Under a wheelchair's seat pan, two cross bars carry the load to the side rails. Needed is the lengthwise member that links them and holds the pan; there are two in a seat, 230 mm apart, and 80 are needed a year.

- Cross bars: solid, 14 mm in diameter, parallel, with axes 222 mm apart. The member is welded between them, level with their axes.
- Pan feet: two per member, 23 mm ahead of the rear bar's axis and 29 mm behind the front one's. Each has a 14 mm round groove underneath and takes an M5 screw from below.
- The seat carries 1000 N, or 250 N a foot.
- The welded frame is heat-treated and quenched, so no closed cavities.

The feet's grooves ask for a 14 mm round, and a tube with 2 mm walls is enough. It is sawn from 6061 and notched at both ends to sit against the cross bars. The saw cuts stop 3 mm short of the bars' axes, so that the notches end in blunt ears and not in feather edges that would burn away in the weld.

Two 5.5 mm holes go straight down through both walls for the M5 screws. They are also the weakest sections, for they cut the tube where it works hardest. The front foot gives about 7 N m there, and with 97 mm³ of section modulus left that is 73 MPa, which T6 metal carries with ease. The same holes let the tube breathe while the second end is welded, and drain it after the quench, so it needs no separate vent.

CAD program (OpenSCAD, mm):

```openscad
// Runner: x forward, z up, origin on its own axis, 165 mm ahead of the front cross bar's axis. The bows are the cross bars.

$fn = 96;

eps = 0.01;

BOW_D = 14;
FRONT_BOW_AT = -165;
REAR_BOW_AT = -387;
PAN_FEET = [-364, -194];

wall = 2;
end_gap = 3;  // from a bow's axis to the end of the tube
hole_d = 5.5;

start = REAR_BOW_AT + end_gap;
length = FRONT_BOW_AT - end_gap - start;

module tube() {
    translate([start, 0, 0])
        rotate([0, 90, 0])
            difference() {
                cylinder(d = BOW_D, h = length);
                translate([0, 0, -eps])
                    cylinder(d = BOW_D - 2 * wall, h = length + 2 * eps);
            }
}

difference() {
    tube();

    // copes
    for (u = [REAR_BOW_AT, FRONT_BOW_AT])
        translate([u, 0, 0])
            rotate([90, 0, 0])
                cylinder(d = BOW_D, h = 170, center = true);

    // screw holes; the tube breathes and drains through them
    for (u = PAN_FEET)
        translate([u, 0, 0])
            cylinder(d = hole_d, h = BOW_D + 4, center = true);
}
```
